Flux vapour from a soldering chamber has to settle in a trap before it reaches the vacuum pump. The trap is an upright tube with a bore of 123 mm. In its middle stands a loose sleeve, 51 mm outside, that carries three plates 40 mm apart; this is one of those plates. The gas comes out at the bottom and rises past them, and they must send it from one side of the trap to the other. The way past each plate may not be tighter than the 40 mm bore of the pipework. Sleeve and plates are drawn out downward every week and washed with solvent, so they mustn't jam on sticky walls. The pressure falls to 0.1 mbar, and nothing may rust or give off gas. We use 120 a year.

Vacuum, flux and solvent rule out paint and zinc, so the plate is bare 304, laser-cut from 1.5 mm sheet, welded to the sleeve and passivated.

It is a ring with one side cut off. The outside is 120 mm, which leaves 1.5 mm all round in the 123 mm bore, so it slides out past a film of flux. The hole is 51.1 mm, a close fit on the sleeve for welding.

The straight edge lies 36 mm from the centre. Between it and the trap's wall the gas has about 1,780 mm², against 1,257 mm² in a 40 mm pipe, so the plate doesn't throttle the pump. At the narrowest, 10 mm of ring remains beside the sleeve. Turning every second plate by half a turn puts the openings on opposite sides, and one shape serves all three.

The part in build123d (millimetres):

```python
"""Trap baffle."""

from build123d import *

SHEET = 1.5
TRAP = 127
TRAP_WALL = 2
BAFFLE_SLEEVE = (51, 1.5)
BAFFLE_PLAY = 1.5
CUT = Mode.SUBTRACT


def both(size, about=0):
    return about - size, about + size


def block(xs, ys, zs, mode=Mode.ADD):
    with Locations(tuple(sum(span) / 2 for span in (xs, ys, zs))):
        Box(*(abs(b - a) for a, b in (xs, ys, zs)), mode=mode)


def rod(d, span, places=(Location(),), mode=Mode.ADD):
    """Cylinders along the z of each place."""
    with Locations(*[place * Pos(0, 0, sum(span) / 2) for place in places]):
        Cylinder(d / 2, abs(span[1] - span[0]), mode=mode)


def bore(d, span, places=(Location(),)):
    rod(d, span, places, CUT)


def make_sleeve(inside, outside, length):
    with BuildPart() as part:
        rod(outside, (0, length))
        bore(inside, (0, length))
    return part.part


with BuildPart() as part:
    add(make_sleeve(BAFFLE_SLEEVE[0] + 0.1, TRAP - 2 * (TRAP_WALL + BAFFLE_PLAY), SHEET))
    block(both(TRAP), (-TRAP, -36), (0, SHEET), CUT)

result = part.part
```
